This lid closes the reference side of a pressure sensor that holds clean, dry gas at 275 kPa. Take its inner face as datum. It is welded to a ring of 38 mm outside and 35.0 mm bore, whose end lies 3 mm above the datum, and a spring washer of 27.5 × 34.5 mm pushes on the inner face with 180 N. On the axis a tube, 6.35 mm outside with a 4.55 mm bore, is butt welded on; a hand may push with 100 N at its mouth, 60 mm beyond the lid. The tube leaves the housing through the middle of a 6.7 mm hole, whose outer edge is 35 mm beyond the lid. Two glass feedthroughs with 4 mm eyelets and 5.5 mm flanges are welded in at radius 9, at 210° and 330°. Outside, a plate is held by M2.5 studs that reach 4.5 mm into the lid at (±6.5, 8) and (0, −13). 3,000 a year.

Clean, dry gas allows 316L, which welds well and costs less than a nickel alloy. The lid is turned from bar, then drilled and tapped.

It is 8 mm thick because of the studs. Their threads are 5.5 mm deep and end blind, with 2.5 mm of metal left, so no thread can leak. Pressure and spring together push with 265 + 180 = 445 N, which this thickness carries easily.

A spigot 3 mm long and 35.02 mm across centres the lid in the ring by a light press, and its tapered start finds the bore before the spring is squeezed. The 38 mm flange lands on the ring's end, where the weld holds it.

The feedthroughs' holes are 4.05 mm; at radius 9 they lie inside the spring's path. A stub 2 mm long repeats the tube's section, so the butt weld joins equal walls. Were the tube free, a 100 N push would give about 326 MPa at the stub's root, far past the 170 MPa at which annealed 316L may yield. But at about 67 N the tube has bent through its 0.175 mm of play and rests on the edge of the housing's hole, and any further push no longer adds to the bending at the root. There the most is 67 × 60 = 4,020 N·mm, or about 217 MPa: the skin may yield, but the whole section gives way only at 27 mm³ × 170 MPa = 4,590 N·mm. So the stub holds, though the tube may keep a slight bend, and nobody should lean on it before the housing is closed.

The model, in CadQuery:

```python
"""Pr cover."""

from math import cos, radians, sin
import cadquery as cq

TUBE_D = 6.35
TUBE_BORE = 4.55
CAPSULE_D = 38
STUB_L = 2
RING_BORE = 35
LID_T, SPIGOT_L, SPIGOT_D = 8, 3, RING_BORE + 0.02  # the spigot only locates the cover; the weld holds it
FEED_R = 9
FEED_ANGLES = (210, 330)
FEED_HOLE = 4.05
STUDS = [(6.5, 8), (-6.5, 8), (0, -13)]
EDGE = 0.2
M25 = 2.5
M25_DEPTH = 5.5


def polar(r, angle):
    return r * cos(radians(angle)), r * sin(radians(angle))


FEEDS = [polar(FEED_R, angle) for angle in FEED_ANGLES]


def turned(*profile):
    """A section of (diameter, z) turned about z."""
    return (
        cq.Workplane("XZ")
        .polyline([(d / 2, z) for d, z in profile])
        .close()
        .revolve(360, (0, 0), (0, 1))
    )


cover = (
    turned((TUBE_BORE, 0), (SPIGOT_D - 2 * EDGE, 0), (SPIGOT_D, 3 * EDGE), (SPIGOT_D, SPIGOT_L), (CAPSULE_D, SPIGOT_L), (CAPSULE_D, LID_T - EDGE),
           (CAPSULE_D - 2 * EDGE, LID_T), (TUBE_D, LID_T), (TUBE_D, LID_T + STUB_L), (TUBE_BORE, LID_T + STUB_L))
    .copyWorkplane(cq.Workplane("XY", origin=(0, 0, LID_T)))
    .pushPoints(FEEDS)
    .hole(FEED_HOLE)
    .pushPoints(STUDS)
    .hole(M25, M25_DEPTH)
)

result = cover
```
